- Clear window over a turning position indicator that must be read across a plant room, from the sides as well as from above.
- It closes the top of a switch box to IP67. Rooms are hosed down and tools get knocked against it.
- Datum: the box cover's flat top, 64 mm across.
- The cover has a ring groove there, 53 to 59 mm in diameter and 1.6 mm deep, holding a 2 mm O-ring. Outside it are four M4 threads on a 70 mm circle, 90° apart, in bosses 9 mm across.
- Inside goes a black mask with windows, glued to this part. It is a half ball of 24.3 mm radius centred 2 mm above the datum, with a short skirt down to the datum.
- The coloured vane turns inside the mask and touches neither.
- Yearly need: 3,000.

A half ball shows the vane from every side and lets water run off. Polycarbonate is the choice because it is clear and takes knocks that would crack acrylic. It is injection moulded in one piece with its flange.

- **Ball:** 26.5 mm outside radius and a wall of about 2.1 mm. The inside follows the mask with 0.12 mm left for glue. The 2 mm skirt widens by 0.1 mm towards the foot, so the part leaves the mould.
- **Flange:** 62 mm across and 3.5 mm thick. It covers the O-ring's groove with 1.5 mm to spare outside and presses the 2 mm ring down to 1.6 mm, a 20 % squeeze.
- **Ears:** four, 10 mm wide, carry the screws on the 70 mm circle. Their holes lie outside the O-ring and need no seal of their own. At 4.5 mm they give an M4 screw 0.25 mm a side, and a 9 mm washer under each head spreads its load on the plastic.

The model, in CadQuery:

```python
"""Dome."""

import math
import cadquery as cq

DOME_R = 26.5
DOME_T = 3.5
DOME_PCD = 70
DOME_FLANGE_R = 31
MASK_R = 24.3


def half_ball(radius, lean=0.1):
    """A solid half ball on a short skirt."""
    c = radius * math.cos(math.radians(45))
    return (
        cq.Workplane("XZ")
        .moveTo(0, 0)
        .lineTo(radius + lean, 0)
        .lineTo(radius, 2)
        .threePointArc((c, 2 + c), (0, radius + 2))
        .close()
        .revolve(360, (0, 0, 0), (0, 1, 0))
    )


# the ears sit on the diagonals
diagonal = cq.Plane(origin=(0, 0, 0), xDir=(1, 1, 0), normal=(0, 0, 1))

flange = cq.Workplane(diagonal).circle(DOME_FLANGE_R).extrude(DOME_T, taper=0.6)
ears = (
    cq.Workplane(diagonal)
    .polarArray(DOME_PCD / 2 - 3, 0, 360, 4)
    .slot2D(6 + 10, 10)
    .extrude(DOME_T, taper=0.6)
)
# the screw holes widen towards the top
holes = (
    cq.Workplane(diagonal)
    .polarArray(DOME_PCD / 2, 0, 360, 4)
    .circle(2.25)
    .extrude(DOME_T, taper=-0.6)
)

dome = (
    flange.union(ears)
    .cut(holes)
    .union(half_ball(DOME_R))
    .cut(half_ball(MASK_R + 0.12))
)

result = dome
```
